Under the 6.35 mm steel plate of a 3 t lifting deck, two inner beams run from end to end. Each stands 370 mm from the centre line.

- It fits between end beams whose inner faces are at ±1,245.8 mm from mid-length.
- On its outer face it is held by lift pads, 19 mm thick, from 850 to 1,060 mm either side of mid-length. Their undersides are 70 mm below the plate.
- Cross ribs butt against both of its faces.
- When down, the deck rests on posts 1,092 mm either side of mid-length. Fixed cable lids then lie 93.7 mm below the plate's underside, from 344 to 888 mm either side of mid-length, and must not be touched.
- Load: 8.2 kN at mid-length, with the lifting forces acting 1,005 mm either side.
- The deck is one permanent structure. Yearly need: 40.

This beam runs through in one piece and the ribs are cut to fit between, because the long span carries the main bending. It is a sawn S355 tube, 2,491.6 mm long, which just fills the space between the end beams.

Depth is limited by the cable lids. At 88.9 mm the beam stays 4.8 mm above them while the deck is empty. With 8.2 kN on the lowered deck, the tube alone would sag 8.7 mm at the lids' edges nearest mid-length, enough to touch them. With a 200 mm wide strip of the plate working as its top flange it sags about 3.7 mm there, which leaves 1.1 mm, so the plate has to be stitch-welded to it along its whole length. Welding can bow the beam by as much, so the gap must be measured on the finished deck. With a width of 50.8 mm and a 3.2 mm wall, 8.2 kN at mid-length gives 4.5 kN m on the posts and about 235 MPa in the tube alone, two thirds of the yield strength.

A box section suits the joints: its flat sides take ribs and lift pads square on, and it resists the twist from pads that hold it on one side only. It has no holes, so nothing weakens it at mid-span.

CAD program (build123d, mm):

```python
"""Deck long beam, along x. The origin is in the middle of the tube, 44.45 mm below the plate's underside; z is up."""

import math
from build123d import *

LENGTH = 2600
SKIN = 3.42
TUBE = 50.8
DECK_TUBE = 88.9
WALL = 3.2
IN_Y = LENGTH / 2 - SKIN
BAY_Y = IN_Y - TUBE
CUT = Mode.SUBTRACT
w = TUBE
h = DECK_TUBE
length = 2 * BAY_Y
mitres = (0, 0)
wall = WALL

lean = [math.tan(math.radians(m)) * w for m in mitres]
with BuildPart() as tube:
    with BuildSketch(Plane.YZ):
        RectangleRounded(w, h, 2 * wall)
        RectangleRounded(w - 2 * wall, h - 2 * wall, wall, mode=CUT)
    extrude(amount=length / 2 + w, both=True)
    with BuildSketch():
        Polygon((-length / 2 - lean[0], -w), (length / 2 - lean[1], -w), (length / 2 + lean[1], w), (-length / 2 + lean[0], w), align=None)
    extrude(amount=h, both=True, mode=Mode.INTERSECT)

result = tube.part
```
